Each M23 receptacle on our servo actuator stands on a small block, which also makes room for the wires under it. Two identical ones go on every actuator, so 3,000 a year.

Datum: the flat seat below the block and the receptacle's centre line. The seat has four tapped M3 holes, 5.3 mm deep, on a 30.4 mm square. The receptacle's flange is 25.7 mm square, with four M2.5 screws on a 19.8 mm square that reach 5 mm below it; it brings its own 21 mm O-ring underneath.

Inside, an earth screw's head stands 4.2 mm above the seat, and the wires coil on a circle up to 18.6 mm across. Their plugs hang 3 mm below the receptacle. Head and plugs must not touch.

Water jets must not get in at the seat. The seats leave room for about 40 mm square.

The motor runs on 230 V, and the receptacle's metal shell has no earth wire of its own. It is earthed through its M2.5 screws, the block and the M3 screws, whose threads in the seat are bare.

Screw head and plugs together take 7.2 mm. A block 12.7 mm thick leaves 5.5 mm between them for the wires. The 20 mm hole clears their coil by 0.7 mm all round.

The outline is 38.1 mm square, which leaves 0.85 mm beyond the 6 mm counterbores of the M3 screws. Those counterbores are 5.2 mm deep. The heads sink below the top face, and a 12 mm screw reaches 4.5 mm into the seat.

The receptacle's M2.5 holes are blind, tapped 6 mm deep, so no water can follow their threads to the inside. They lie right above the seal groove, with solid metal between.

That groove, in the underside, starts at 25 mm diameter and is 1.2 mm deep, which squeezes a 1.5 mm cord by a fifth. The top face stays plain for the receptacle's own ring.

All of this is flat faces and holes, so I mill it from 6061 flat bar and anodise it. The anodised skin insulates, so the M2.5 threads and the floors of the M3 counterbores are masked first and stay bare. Without that the shell could lose its earth.

The model, in CadQuery:

```python
"""Connector block."""

import math
import cadquery as cq

EDGE_BREAK = 0.3
GLAND_DEPTH = 1.2
COARSE_PITCH = {2.5: 0.45, 3: 0.5, 6: 1}
CLEARANCE_HOLE = {2.5: 2.9, 3: 3.4}
TAP_RUN_OUT = 3  # pitches drilled beyond a blind thread
SMALL_SCREW = 2.5
SMALL_SCREW_DEPTH = 6
BLOCK, BLOCK_THICK, BLOCK_CORNER, BLOCK_HOLE = 38.1, 12.7, 1, 20
BLOCK_SCREW = 3
BLOCK_SCREW_SPAN = 30.4
BLOCK_COUNTERBORE, BLOCK_COUNTERBORE_DEPTH = 6, 5.2
BLOCK_RING, BLOCK_GLAND_WIDTH = 25, 2.381
PLUG_SCREW_SPAN = 19.8


def tapped_hole(d, depth):
    """A blind tapped hole that goes down from z = 0."""
    pitch = COARSE_PITCH[d]
    core, drilled = (d - pitch) / 2, depth + TAP_RUN_OUT * pitch
    return (
        cq.Workplane("XZ")
        .polyline([
            (0, 0),
            (d / 2, 0),
            (d / 2, -depth),
            (core, -depth),
            (core, -drilled),
            (0, -drilled - core * math.tan(math.radians(20))),
        ])
        .close()
        .revolve(360, (0, 0, 0), (0, 1, 0))
    )


gland = (
    cq.Workplane("XY")
    .circle(BLOCK_RING / 2 + BLOCK_GLAND_WIDTH)
    .circle(BLOCK_RING / 2)
    .extrude(GLAND_DEPTH)
)

small_screw_hole = tapped_hole(SMALL_SCREW, SMALL_SCREW_DEPTH).val()
small_screw_holes = (
    cq.Workplane("XY", origin=(0, 0, BLOCK_THICK))
    .rarray(PLUG_SCREW_SPAN, PLUG_SCREW_SPAN, 2, 2)
    .eachpoint(lambda loc: small_screw_hole.moved(loc), True)
)

block = (
    cq.Workplane("XY")
    .rect(BLOCK, BLOCK)
    .extrude(BLOCK_THICK)
    .edges("|Z")
    .fillet(BLOCK_CORNER)
    .faces("|Z")
    .edges()
    .chamfer(EDGE_BREAK)
    .faces(">Z")
    .workplane(origin=(0, 0, BLOCK_THICK))
    .hole(BLOCK_HOLE)
    .cut(gland)
    .faces(">Z")
    .workplane(origin=(0, 0, BLOCK_THICK))
    .rarray(BLOCK_SCREW_SPAN, BLOCK_SCREW_SPAN, 2, 2)
    .cboreHole(CLEARANCE_HOLE[BLOCK_SCREW], BLOCK_COUNTERBORE, BLOCK_COUNTERBORE_DEPTH)
    .cut(small_screw_holes)
)

result = block
```
